Needed: a beam under a turntable deck that carries the inner edge of a service hatch and holds a position flag. Yearly number: 80.

x is the distance from the turning axis along the rails, y is across them, and depths are from the deck plate's underside.
- Two box beams run along the rails, with their inner faces at y = ±450, from 42 to 142 mm deep.
- The centre deck plate ends at x = 533.5, and the hatch begins at 535. Both need support from below.
- Two M10 hatch screws come down at x = 552, y = ±285.
- The flag's flat leg lies against a face at x = 600. It starts 87 mm down and has two M8 bolts at y = ±30, 107 mm down. It wants at least 80 mm of backing.
- A fixed hood stands below the beam's path, with its top 191 mm down.

The worst load is a person with a burden, 1.5 kN at mid-length.

A channel does both jobs: its flat back takes the flag, and its top flange carries the hatch. It is 180 × 75 × 10 mm, S235, sawn to 900 mm to fit between the box beams, and welded.

The back stands at x = 600 and the flanges point inward to 525. So the hatch rests on 65 mm of flange and the centre plate on 8.5 mm.

The load hardly matters: 1,500 × 900 / 4 / 158,000 mm³ = 2 MPa. The flag and the hood set the depth. With 180 mm the flag's leg gets 93 mm of backing, and 11 mm is left over the hood. A 200 mm channel would strike it.

The M10 threads go through the top flange and the M8 threads through the back. They are tapped after welding, so heat doesn't shift them.

CAD program (CadQuery, mm):

```python
"""Hatch beam, drawn about its own axes: x runs along it (the brief's y), and y is up, with the deck plate's underside at y = 90.
The face for the flag is z = 0 (the brief's x = 600), and z points toward the turning axis."""

import cadquery as cq

DECK_T = 8
DECK_Z = 650  # top of the deck over the pit floor
UNDER_Z = DECK_Z - DECK_T
GAUGE = 1000
RAIL = 50  # square bar
RAIL_Y = (GAUGE + RAIL) / 2
HATCH_SCREWS = [(x, side * 285) for x in (552, 977) for side in (-1, 1)]
BEAM_W = 150
BEAM_IN = RAIL_Y - BEAM_W / 2
CHANNEL_H, CHANNEL_W, CHANNEL_T = 180, 75, 10
FRAME_Z = UNDER_Z - CHANNEL_H
CHANNEL_Z = FRAME_Z + CHANNEL_H / 2
HATCH_BEAM_X = 600
FLAG_BOLT_Z = 535
FLAG_BOLT_Y = 30


def channel_section():
    """Its back lies on the y axis, and its flanges point to +z."""
    outer = CHANNEL_H / 2
    inner = outer - CHANNEL_T
    return (
        cq.Workplane("YZ")
        .polyline([
            (-outer, 0),
            (outer, 0),
            (outer, CHANNEL_W),
            (inner, CHANNEL_W),
            (inner, CHANNEL_T),
            (-inner, CHANNEL_T),
            (-inner, CHANNEL_W),
            (-outer, CHANNEL_W),
        ])
        .close()
    )


HATCH_BEAM_TAPS = [(y, HATCH_BEAM_X - x) for x, y in HATCH_SCREWS[:2]]  # along the beam, from its back
FLAG_TAPS = [(side * FLAG_BOLT_Y, FLAG_BOLT_Z - CHANNEL_Z) for side in (-1, 1)]

beam = (
    channel_section()
    .extrude(BEAM_IN, both=True)
    .copyWorkplane(cq.Workplane("XZ", origin=(0, CHANNEL_H / 2, 0)))
    .pushPoints(HATCH_BEAM_TAPS)
    .circle(10 / 2)
    .cutBlind(2 * CHANNEL_T)  # M10, in the top flange
    .copyWorkplane(cq.Workplane("XY"))
    .pushPoints(FLAG_TAPS)
    .circle(8 / 2)
    .cutBlind(2 * CHANNEL_T)  # M8
)

result = beam
```
